Inside a buoy's hollow leg, this part carries a 1.45 kg battery pack (68 x 48 x 240 mm, on a 1 mm pad) and leads its heat to a water-cooled bulkhead, through landing shocks of 20 g. Taking the bulkhead's inner face and the leg's axis as datum, it is held by two M4 threads 12 mm each side of the axis and 38.5 mm below it, and its far end, with the pack, fills a socket 74 mm wide, from 26 mm below the axis to 25 mm above, whose floor is 382.4 mm away. It also offers M3 threads for a relay (22.5 mm each side, at 70.4 mm), a fuse (on the centre line, at 89.4 and 125.4 mm) and a pack stop (22.5 mm each side, at 135.9 mm), and all of it must pass a round opening of 94 mm; 2,000 a year.

Heat and stiffness both ask for metal, and laser cutting with three bends needs no special tool. I use 2 mm 5052, which bends without cracking at a 3 mm inner radius.

The tray is a channel 74 mm wide outside, with 20 mm walls above the floor. At 20 g the pack weighs 284 N. Held at foot and socket, the tray sees about 16 N m, or 30 MPa. A flat strip of the same width would see over 300 MPa and yield.

The foot bends down against the bulkhead, so the pack's heat flows through one piece of metal. It is 54 mm wide, and its lower corners have a 14 mm radius: they reach 46.7 mm from the axis, just inside the opening's 47. Square corners would not pass.

Six 4.2 mm holes take clinch nuts, since 2 mm of aluminium is too thin for a good M3 thread. The nose ends 1 mm short of the socket's floor.

The part in build123d (millimetres):

```python
"""Battery tray. Z runs along the leg's axis towards the bulkhead, whose inner face lies at z = 10.4; y is up."""

from build123d import *

SPIGOT_L = 7
GASKET_GAP = 3.4
BULKHEAD_Z = SPIGOT_L + GASKET_GAP
TRAY_T, TRAY_W, TRAY_FLOOR, TRAY_WALL, TRAY_NOSE, TRAY_HEEL, BEND_R = 2, 74, -24, 20, -371, 0, 3
FOOT_W, FOOT_R, FOOT_END, FOOT_BOLTS = 54, 14, -44, [(-12, -38.5), (12, -38.5)]
SWITCH_Z = -60
UNIT_SPAN = 45
FUSE_Z = -97
FUSE_SPAN = 36
UNIT_BOLTS = [(side * UNIT_SPAN / 2, SWITCH_Z) for side in (-1, 1)] + [(0, FUSE_Z + side * FUSE_SPAN / 2) for side in (-1, 1)]
CLINCH_HOLE = 4.2
PACK = (68, 48, 240)
PACK_Z = TRAY_NOSE + PACK[2]
STOP_Z = PACK_Z + 5.5
STOP_BOLTS = [(side * UNIT_SPAN / 2, STOP_Z) for side in (-1, 1)]
TRAY_NUTS = UNIT_BOLTS + STOP_BOLTS


def outline(corners, plane=Plane.XY):
    """A face through corners (u, v) or (u, v, radius)."""
    with BuildSketch(mode=Mode.PRIVATE) as sketch:
        Polygon(*[c[:2] for c in corners], align=None)
        for c in corners:
            if len(c) > 2 and c[2] > 0:
                fillet(sketch.vertices().sort_by_distance((c[0], c[1], 0))[0], c[2])
    return plane * sketch.sketch.face()


under, outer, top = TRAY_FLOOR - TRAY_T, BEND_R + TRAY_T, TRAY_FLOOR + TRAY_WALL
half, inner, back = TRAY_W / 2, TRAY_W / 2 - TRAY_T, BULKHEAD_Z - TRAY_T
with BuildPart() as tray:
    channel = [(-half, top), (-half, under, outer), (half, under, outer), (half, top), (inner, top), (inner, TRAY_FLOOR, BEND_R), (-inner, TRAY_FLOOR, BEND_R), (-inner, top)]
    extrude(outline(channel, Plane.XY.offset(TRAY_NOSE)), TRAY_HEEL - TRAY_NOSE, dir=(0, 0, 1))
    foot = [(under, TRAY_HEEL), (TRAY_FLOOR, TRAY_HEEL), (TRAY_FLOOR, BULKHEAD_Z, outer), (FOOT_END, BULKHEAD_Z), (FOOT_END, back), (under, back, BEND_R)]
    extrude(outline(foot, Plane.YZ), FOOT_W / 2, both=True)
    fillet(tray.edges().filter_by(Axis.Z).group_by(Axis.Y)[0], FOOT_R)
    fillet(tray.edges().filter_by(Axis.X).group_by(Axis.Y)[-1], outer)
    with BuildSketch(Plane.XY.offset(BULKHEAD_Z)):
        with Locations(FOOT_BOLTS):
            Circle(4.5 / 2)
    extrude(amount=-TRAY_T, mode=Mode.SUBTRACT)
    with BuildSketch(Plane.XZ.offset(-TRAY_FLOOR)):
        with Locations(TRAY_NUTS):
            Circle(CLINCH_HOLE / 2)
    extrude(amount=TRAY_T, mode=Mode.SUBTRACT)

result = tray.part
```
